Ahead of each track, a panel-washing robot needs a downward-looking distance sensor, held off the upright front wall of its brush hood. Two M4 nuts sit in that wall, 18 mm apart on a level line, and the wall stays flat up to 11 mm above them. A spray bar runs along the wall: its top is 17 mm below the nuts, and its front is 24.5 mm out from the wall. The sensor, 25 g, is 28 mm wide, 20 mm deep and 22 mm high, and hangs from two M3 screws 18 mm apart. Its beam should stand 46 mm out. Spray and sun are constant, and the yearly need is 400 pieces.

The sensor has to hang in front of a bar that is in the way, so the bracket reaches over it. One fold in 3 mm 5052 sheet does that: an upright flange on the hood, and a level shelf. It is laser cut, bent and powder coated.

The shelf's underside lies 15 mm below the nuts, which leaves 2 mm above the spray bar. It is 59 mm long, so it covers the sensor, whose far side is 56 mm out. The sensor's near side is 36 mm out, 11.5 mm clear of the bar.

The flange is 23 mm high and ends 8 mm above the nuts, still on the flat part of the wall. The M4 heads clear the inside of the bend, whose radius is 3 mm. The width of 32 mm takes both pairs of screws and overlaps the sensor by 2 mm on each side. The shelf's free corners are rounded to 4 mm.

The model, in build123d:

```python
"""Sensor shelf. x = 0 lies on the hood, and the sensor hangs under z = 0."""

from build123d import *

CLEAR = {3: 3.4, 4: 4.5, 5: 5.5, 6: 6.6, 8: 9, 10: 10.5, 12: 13}
SENSOR_T = 3
SENSOR_SCREWS = 18
EAR_W = 32
HOOD_U = 102
VISOR_SENSOR_U = -148
SHELF_V, SHELF_L, SHELF_H, FRONT_SCREW_V = 26, 59, 23, 41  # V is a height above the hood's axis; the shelf reaches over the spray bar


def at(point, z, x=(1, 0, 0)):
    """A piece at a point, with its own z and x along two directions."""
    return Location(Plane(origin=point, x_dir=x, z_dir=z))


def rearward(x, y, z):
    return at((x, y, z), (1, 0, 0), (0, 1, 0))


def pair(pitch):
    return -pitch / 2, pitch / 2


def folded(line, t, radii, plane=Plane.XZ):
    """Section of a bent sheet that lies to the left of a line; radii are those of the line's corners."""
    with BuildSketch(plane) as section:
        with BuildLine():
            FilletPolyline(*line, radius=radii)
            offset(amount=t, side=Side.LEFT)
        make_face()
    return section.sketch


SHELF_SENSOR = VISOR_SENSOR_U + HOOD_U

with BuildPart() as shelf:
    extrude(folded([(-SHELF_L, 0), (0, 0), (0, SHELF_H)], SENSOR_T, 2 * SENSOR_T), EAR_W / 2, both=True)
    fillet(shelf.edges().filter_by(Axis.Z).group_by(Axis.X)[0], 4)
    with Locations(*[(SHELF_SENSOR, y, SENSOR_T) for y in pair(SENSOR_SCREWS)]):
        Hole(CLEAR[3] / 2, SENSOR_T)
    with Locations(*[rearward(0, y, FRONT_SCREW_V - SHELF_V) for y in pair(SENSOR_SCREWS)]):
        Hole(CLEAR[4] / 2, SENSOR_T)

result = shelf.part
```
